- Backbone of a robot hand's palm; 100 a year, indoors.
- Datum: mounting face z = 0; x out of the palm, y toward the thumb.
- Wrist block: top at z 11.5; M3 screws at (x, y) (−10.5, ±9) and (10.5, −6.9); 2 mm dowels at (−11, 0) and (5.8, −6.9).
- Four finger drives: side faces at x −7.5, axes at (y, z) (−39, 100), (−16, 109), (7, 112), (30, 111). From each axis: fitted 2 mm bolt (−2.6, −6.2), 2.4 mm pin head (5.9, −6.2), M1.6 screws (9.6, −0.5) and (9.6, −6.5). Round each axis a knuckle turns ±15°: 3.6 mm in radius, it widens in straight flanks to 19 mm at 5.8 mm above the axis, and reaches back to x −11.
- Thumb drive: side face x −13.5; bolt (13.5, 36.6), pin (13.5, 27), screws (20, 23.3) and (13, 23.3). Its 12 mm motor lies along y at x −8.5, z 27, to y −11. Its yoke, x −16.55 to −13.55, turns about (20.5, 33.5): 4.1 mm in radius, it reaches 10.5 mm toward y and swings up by 60°.
- Circuit board: holes 55 × 19 about (−4, 59), underside x −8.
- Shell screws at (−24.6, 77), (21.4, 77), (−30, 40).
- Each finger can push 32 N along x at z 220; the shell presses with 245 N, through posts at its screws, x −10.5, and struts at (−24.6, 90), (−1.6, 90) and (21.4, 90), x −8.5.
- Back limit: x −18; at the thumb drive's screws, x −19.

Nearly everything bolts to one side or the other of a flat plane, so this is a plate, milled from 7075-T6 with most features cut from the front.

The plate is 7 mm thick, from x −17.5 to −10.5. Raised pads bring the finger drives to x −7.5, and a 2 mm beam above z 82 ties the pads together. The thumb drive sits deeper, so the plate is thinned there to 4 mm, and to 2.85 mm in a trough under its motor.

That is the plate's weak section. A rib beside it, 13.5 mm wide and 10 mm through, carries the bending: four fingers at 32 N, some 190 mm above, make about 24 N m, or roughly 110 MPa if the rib takes it alone.

A 9.2 mm high foot takes the wrist screws, and a toe reaches forward to the third. The toe is stressed hardest: the same push tips the frame on the wrist block's back edge, x −14.5, with 27 N m. That puts up to 1070 N on the front screw, 17.5 mm out from the foot, and some 200 MPa in the toe's 6.6 × 9.2 mm; 7075-T6 yields near 500. Pin seats are short slots toward their bolts, so the pitch is free. Pockets from behind thin the finger pads to 3.4 mm for the screw heads. The thumb drive's screw heads are sunk by only 0.6 mm, and stand out to x −18.5.

The model, in FreeCAD:

```python
"""Palm frame. A plate with a beam and pads for the spread modules, a seat for the thumb, bosses for the controller and a foot for the wrist."""

import math

import FreeCAD as App
import Part
from FreeCAD import Vector

GEAR_MODULE = 0.3  # the finest hob
WORM_D = 4
MODULE_W = 10
UNDER_WORM = 5.2  # worm's axis to the housing's bottom
BOLT_D, BOLT_THREAD, LINK_BOLT_L, TIP_SCREW_L = 2, 3, 12, 11  # shoulder screws with an M1.6 thread
BOLT_SPARE = 0.2  # a reamed seat goes so far past its bolt or dowel
DOWEL_D = 2
DOWEL_HEAD = 2.4
DOWEL_PROUD = 1.9
REAMER_ROOM = 0.5  # drilled beyond the reamed depth
FOOT_X = 0.5
CORNER_R = 1.5


class Size:
    """One size of joint module, and the fork that takes it."""

    def __init__(self, teeth, rear, bolt, seam):
        self.bolt = bolt
        self.seam = seam  # axis to the root face of the link that carries the module
        self.centres = teeth * GEAR_MODULE / 2 + WORM_D / 2
        low = CORNER_R - (self.centres + UNDER_WORM)
        self.feet = [(FOOT_X, low), (rear - CORNER_R, low)]  # rear: axis to the reducer's face
        self.dowel = (bolt[0], -self.centres)


SMALL = Size(teeth=26, rear=8, bolt=(6.2, 2.6), seam=4)
LARGE = Size(teeth=30, rear=9, bolt=(7, 3.1), seam=4.5)
KNUCKLE_L = 14
MOTOR_ROOM = 12 + 0.3  # the thumb's gearmotor with its play; sets the depth of the trough under it
MILL_R = 2.2  # inside corners
BOLT_HEAD_HOLE = 3.3
BOLT_TAPPED, BOLT_DRILLED = 0.55, 1.1  # past the bolt's tip
DOWEL_PLAY = 0.02
SPREAD_Z = -4  # middle of the spread module, in the knuckle
FINGERS = ("little", "ring", "middle", "index")
FINGER_PITCH, FINGER_CENTRE, FINGER_X = 23, -4.5, 1.5
FINGER_Z = {"little": 114, "ring": 123, "middle": 126, "index": 125}
ROOT_Y = 20.5
ROOT_Z = 33.5
POST_YS = (-24.6, -1.6, 21.4)  # between the spread motors
POSTS = [(POST_YS[0], 77), (POST_YS[2], 77), (-30, 40)]  # y, z of the screws through both shells
WRIST_H = 11.5
FRAME_BACK, FRAME_T, THUMB_SEAT_T = -17.5, 7, 4
THUMB_SEAT, THUMB_SEAT_R = (-13, 40.5), 3.2  # y and z to which the plate is thinned for the thumb's base module
THUMB_TROUGH = (11.2, 10)  # end and width of the trough in it for that module's gearmotor
THUMB_LUG_AT = (23.5, 28.2)  # the corner under the yoke that takes that module's front bolt
FRAME_RIB = (-26.5, 42)  # beside the seat, up from the foot
FRAME_PAD = [(11.1, -8.5), (11.1, 1.2), (8.6, 1.2), (3.4, -2.5), (-5, -2.5), (-5, -8.5)]
HORN_T = 3.4
HORN_POCKET = (5.5, 13, -10)
FRAME_BEAM_Z, FRAME_BEAM_T = 82, 2  # stiffens the row of pads against the fingers' moments
FRAME_FOOT, FRAME_FOOT_H, FRAME_FOOT_X = 21, 9.2, -7
FRAME_TOE = (-10.2, -3.6, 13.8)  # its sides and its end; it reaches across the wrist to the third screw
FRAME_SCREWS = [(-10.5, -9), (-10.5, 9), (10.5, -6.9)]
FRAME_DOWELS, DOWEL_L = [(-11, 0), (5.8, -6.9)], 5  # pressed into the frame; the wrist base has a hole for one and a slot for the other
FRAME_TAPPED = 6
FRAME_DRILLED = 7
CONTROLLER_AT, CONTROLLER_LIFT, CONTROLLER_HOLES = (-4, 59), 2.5, (55, 19)
CONTROLLER_TAPPED, CONTROLLER_DRILLED = 5.2, 6
M1_6 = 1.6
COARSE = {1.6: 0.35, 2: 0.4, 3: 0.5}
M1_6_HOLE = 1.7
HALF = MODULE_W / 2
FRAME_FACE = FRAME_BACK + FRAME_T
SPREAD_X = FINGER_X + SPREAD_Z
PAD_FACE, THUMB_SEAT_X = SPREAD_X - HALF, FRAME_BACK + THUMB_SEAT_T
BASE_MODULE_X = THUMB_SEAT_X + HALF
TROUGH_X = BASE_MODULE_X - MOTOR_ROOM / 2
FINGER_Y = {finger: FINGER_CENTRE + (k - 1.5) * FINGER_PITCH for k, finger in enumerate(FINGERS)}
INWARD, UP = Vector(-1, 0, 0), Vector(0, 0, 1)


def contour(*corners):
    """A polygon in (y, z); a corner (u, v, r) is rounded."""
    points = [Vector(0, corner[0], corner[1]) for corner in corners]
    ends, arcs = [], []
    for k, corner in enumerate(corners):
        at = points[k]
        if len(corner) == 2:
            ends.append((at, at))
            arcs.append(None)
            continue
        r = corner[2]
        back = (points[k - 1] - at).normalize()
        ahead = (points[(k + 1) % len(points)] - at).normalize()
        half = back.getAngle(ahead) / 2
        start, end = at + back * (r / math.tan(half)), at + ahead * (r / math.tan(half))
        middle = at + (back + ahead).normalize() * (r / math.sin(half) - r)
        ends.append((start, end))
        arcs.append(Part.Arc(start, middle, end).toShape())
    edges = []
    for k, arc in enumerate(arcs):
        edges.append(Part.LineSegment(ends[k - 1][1], ends[k][0]).toShape())
        if arc:
            edges.append(arc)
    return Part.Face(Part.Wire(edges))


def panel(u0, u1, v0, v1, r=0):
    """A rectangle between those limits."""
    return contour(*[(u, v, r) if r else (u, v) for u, v in ((u0, v0), (u1, v0), (u1, v1), (u0, v1))])


def along_x(face, x0, x1):
    """Extrudes a face in (y, z)."""
    return face.translated(Vector(x0, 0, 0)).extrude(Vector(x1 - x0, 0, 0))


def rod(d, start, end):
    way = Vector(end) - Vector(start)
    return Part.makeCylinder(d / 2, way.Length, Vector(start), way)


def blind(d, at, inward, depth):
    return rod(d, at, at + inward * depth)


def tapped(d, at, inward, depth, drilled):
    return [blind(d, at, inward, depth), blind(d - COARSE[d], at, inward, drilled)]


def dowel_seat(y, z, rotation):
    """The short slot that a dowel enters end on."""
    s, r = BOLT_SPARE, (DOWEL_HEAD + DOWEL_PLAY) / 2
    a, b, c, d = Vector(0, -s, -r), Vector(0, s, -r), Vector(0, s, r), Vector(0, -s, r)
    wire = Part.Wire([
        Part.LineSegment(a, b).toShape(),
        Part.Arc(b, Vector(0, s + r, 0), c).toShape(),
        Part.LineSegment(c, d).toShape(),
        Part.Arc(d, Vector(0, -s - r, 0), a).toShape(),
    ])
    return Part.Face(wire).rotated(Vector(0, 0, 0), Vector(1, 0, 0), rotation).translated(Vector(0, y, z))


def side_seat(at, inward, fitted):
    """In a wall that holds a module by one side: the seat that the bolt's shoulder enters so far, and the thread behind it."""
    return [blind(BOLT_D, at, inward, fitted + BOLT_SPARE + REAMER_ROOM),
            *tapped(M1_6, at, inward, fitted + BOLT_THREAD + BOLT_TAPPED, fitted + BOLT_THREAD + BOLT_DRILLED)]


CONTROLLER_SCREWS = [(CONTROLLER_AT[0] + u * CONTROLLER_HOLES[0] / 2, CONTROLLER_AT[1] + v * CONTROLLER_HOLES[1] / 2) for u in (-1, 1) for v in (-1, 1)]
SPREAD_AXES = [(FINGER_Y[finger], FINGER_Z[finger] - KNUCKLE_L) for finger in FINGERS]


def on_pads(*points):
    """Points (x, z) of the four spread modules, as places on the frame."""
    return [Vector(PAD_FACE, y - v, z - u) for y, z in SPREAD_AXES for u, v in points]


def on_seat(*points):
    """The same for the thumb's base module."""
    return [Vector(THUMB_SEAT_X, ROOT_Y - u, ROOT_Z + v) for u, v in points]


pads = [[(y + u, z + v) for u, v in FRAME_PAD] for y, z in SPREAD_AXES]
little, (index, under) = pads[0][-1][0], (SPREAD_AXES[-1][0] + HORN_POCKET[0], pads[-1][0][1])
crown = [(index, under, MILL_R), pads[-1][0], *[corner for pad in reversed(pads) for corner in pad[1:-1]]]
edge, foot, (lug_y, lug_z), (seat_y, seat_z) = ROOT_Y - LARGE.seam - 0.2, WRIST_H + FRAME_FOOT_H, THUMB_LUG_AT, THUMB_SEAT
trough_end, trough_w = THUMB_TROUGH
trough_z = ROOT_Z - LARGE.centres
outline = contour((-FRAME_FOOT, WRIST_H), (FRAME_FOOT, WRIST_H), (lug_y, foot), (lug_y, lug_z, 1), (edge, lug_z, MILL_R), (edge, 47, 4.2), (31, 47, 3), (index, 80, 20), *crown,
                  (little, 72, 20), (-34, 36, 20))

plate = along_x(panel(-60, 60, 0, 130), FRAME_BACK, FRAME_FACE)
raised = [along_x(panel(-60, 60, FRAME_BEAM_Z, 130), FRAME_FACE, FRAME_FACE + FRAME_BEAM_T)]
for pad in pads:
    raised.append(along_x(contour(*pad), FRAME_FACE, PAD_FACE))
raised.append(along_x(panel(FRAME_RIB[0], seat_y, WRIST_H, FRAME_RIB[1]), FRAME_FACE, PAD_FACE))
raised.append(along_x(panel(seat_y, seat_y + THUMB_SEAT_R, WRIST_H, foot + THUMB_SEAT_R), FRAME_FACE, PAD_FACE))
raised.append(along_x(panel(-60, 60, WRIST_H, foot), FRAME_FACE, FRAME_FOOT_X))
raised.append(along_x(panel(*FRAME_TOE[:2], WRIST_H, foot), FRAME_FOOT_X, FRAME_TOE[2]))
part = plate.multiFuse(raised).removeSplitter()
part = part.common(along_x(outline, FRAME_BACK, FRAME_TOE[2])).removeSplitter()

cuts = [
    along_x(panel(seat_y, 60, foot, seat_z, THUMB_SEAT_R), THUMB_SEAT_X, FRAME_FOOT_X),
    along_x(panel(seat_y, trough_end, trough_z - trough_w / 2, trough_z + trough_w / 2, THUMB_SEAT_R), TROUGH_X, FRAME_FACE),
]
for y, z in SPREAD_AXES:
    cuts.append(rod(2 * SMALL.seam, (FRAME_BACK, y, z), (PAD_FACE, y, z)))
    u0, u1, v0 = HORN_POCKET
    cuts.append(along_x(panel(y + u0, y + u1, z + v0, z + 10, MILL_R), FRAME_BACK, PAD_FACE - HORN_T))
for y, z in CONTROLLER_SCREWS:
    part = part.fuse(rod(5, (FRAME_FACE, y, z), (FRAME_FACE + CONTROLLER_LIFT, y, z))).removeSplitter()
    cuts += tapped(2, Vector(FRAME_FACE + CONTROLLER_LIFT, y, z), INWARD, CONTROLLER_TAPPED, CONTROLLER_DRILLED)
for s, places, shoulder, toward_bolt in ((SMALL, on_pads, LINK_BOLT_L, 0), (LARGE, on_seat, TIP_SCREW_L, 90)):
    for at in places(s.bolt):
        cuts += side_seat(at, INWARD, shoulder - MODULE_W)
    for at in places(s.dowel):
        cuts.append(along_x(dowel_seat(at.y, at.z, toward_bolt), at.x - DOWEL_PROUD - BOLT_SPARE, at.x))
    for at in places(*s.feet):
        cuts.append(blind(M1_6_HOLE, at, INWARD, THUMB_SEAT_T))
for at in on_seat(*LARGE.feet):
    cuts.append(rod(BOLT_HEAD_HOLE, (FRAME_BACK, at.y, at.z), (THUMB_SEAT_X - HORN_T, at.y, at.z)))
for y, z in POSTS:
    cuts.append(rod(2.5, (FRAME_BACK, y, z), (FRAME_FACE, y, z)))
for x, y in FRAME_SCREWS:
    cuts += tapped(3, Vector(x, y, WRIST_H), UP, FRAME_TAPPED, FRAME_DRILLED)
for x, y in FRAME_DOWELS:
    cuts.append(blind(DOWEL_D, Vector(x, y, WRIST_H), UP, DOWEL_L / 2 + BOLT_SPARE + REAMER_ROOM))
for tool in cuts:
    part = part.cut(tool)

result = part.removeSplitter()
Part.show(result)
```
